Gloved fingers reach round a carrying bar through a window in the 3 mm hood of a flooded underwater robot. This part closes the window from inside, so that the pump cannot draw water past its filter.

Datum: the hood's inner face, midway between the bar's two fixing screws.

- Window: 140 mm wide, from 28 mm below the datum to 40 mm above, corner radius 14 mm.
- The hood's inner face is flat down to 32.7 mm below the datum, where it steps outward.
- The bar's M6 screws pass at 86 mm to each side. Their 18 mm washers bear on this part.
- Two M3 screws pass 79 mm to each side, 40 mm up.
- The bar's back is 11 mm outside the datum face. Fingers need 35 mm behind it.
- Free depth behind the hood: 33 mm at the window's lower edge, more above.
- Lifting pulls each M6 screw outward with 125 N. Suction inside may reach 0.1 bar.
- Sun and sea water; 300 a year.

The part is a shallow tray with a wide flange, which suits vacuum forming: at 300 a year one simple raised tool is enough. ASA stands sun and salt water.

The recess follows the window and is 28 mm deep, so 28 + 11 = 39 mm are free behind the bar. With its 2 mm wall it takes 30 of the 33 mm available. The sides lean 4° to release from the tool, and an 8 mm radius runs round the floor.

The flange measures 196 x 82 mm. It reaches 7 mm past the window above and below, and past all four screws. Above, the whole 7 mm lie on the hood; below, the hood's flat face ends after 4.7 mm and the last 2.3 mm stand free, so the lap there is 4.7 mm. The washers therefore press flange and hood together, and the lifting load spreads into the hood instead of pulling at two small spots. At 0.1 bar the suction on the window's 140 x 68 mm is about 95 N, which the same four screws hold.

Holes are 6.6 mm for the M6 screws and 3.4 mm for the M3, drilled in a jig after trimming.

The model, in FreeCAD:

```python
"""Handle cup. Closes the window from inside, and backs the shell under the handle's screws"""

import math

import FreeCAD as App
import Part
from FreeCAD import Vector

SIDES = (-1, 1)  # left, right
POST_X = 86
WINDOW_HALF, WINDOW_BELOW, WINDOW_ABOVE, WINDOW_ROUND, CUP_SCREW_X = 70, 28, 40, 14, 79  # the window reaches up to the M3 screws, to leave 32 between the bar and the window's upper edge, where the fingers enter
CUP_DEPTH, CUP_WALL, CUP_DRAFT, CUP_ROUND, CUP_HALF, CUP_LAP = 28, 2, 4, 8, 98, 7  # leaves 39 behind the bar
POSTS, CUP_SCREWS = ([Vector(side * x, y, 0) for side in SIDES] for x, y in ((POST_X, 0), (CUP_SCREW_X, WINDOW_ABOVE)))
CUP_HOLES = [(at, d) for d, places in ((6.6, POSTS), (3.4, CUP_SCREWS)) for at in places]


def window(grow, z):
    """The opening behind the handle, grown all round, at height z."""
    right = WINDOW_HALF - WINDOW_ROUND
    top, bottom = WINDOW_ABOVE - WINDOW_ROUND, WINDOW_ROUND - WINDOW_BELOW
    corners = ((right, top, 0), (-right, top, 90), (-right, bottom, 180), (right, bottom, 270))
    arcs = [Part.makeCircle(WINDOW_ROUND + grow, Vector(x, y, z), Vector(0, 0, 1), angle, angle + 90) for x, y, angle in corners]
    edges = []
    for arc, following in zip(arcs, arcs[1:] + arcs[:1]):
        edges += [arc, Part.makeLine(arc.Vertexes[-1].Point, following.Vertexes[0].Point)]
    return Part.Wire(edges)


def cup_form(grow):
    """The finger room behind the handle, hanging from z = 0; grown by a wall, the outside of its cup."""
    depth = CUP_DEPTH + grow
    draft = depth * math.tan(math.radians(CUP_DRAFT))
    form = Part.makeLoft([window(grow - draft, -depth), window(grow, 0)], True, True)
    floor_edges = [e for e in form.Edges if e.CenterOfMass.z < -depth + 0.01]
    return form.makeFillet(CUP_ROUND + grow, floor_edges)


def cup_flange():
    return Part.makeBox(
        2 * CUP_HALF,
        WINDOW_ABOVE + WINDOW_BELOW + 2 * CUP_LAP,
        CUP_WALL,
        Vector(-CUP_HALF, -WINDOW_BELOW - CUP_LAP, -CUP_WALL),
    )


outside, inside, flange = cup_form(CUP_WALL), cup_form(0), cup_flange()
cup = flange.fuse(outside).removeSplitter().cut(inside)
for at, diameter in CUP_HOLES:
    cup = cup.cut(Part.makeCylinder(diameter / 2, 3 * CUP_WALL, at - Vector(0, 0, 2 * CUP_WALL)))

result = cup.removeSplitter()
Part.show(result)
```
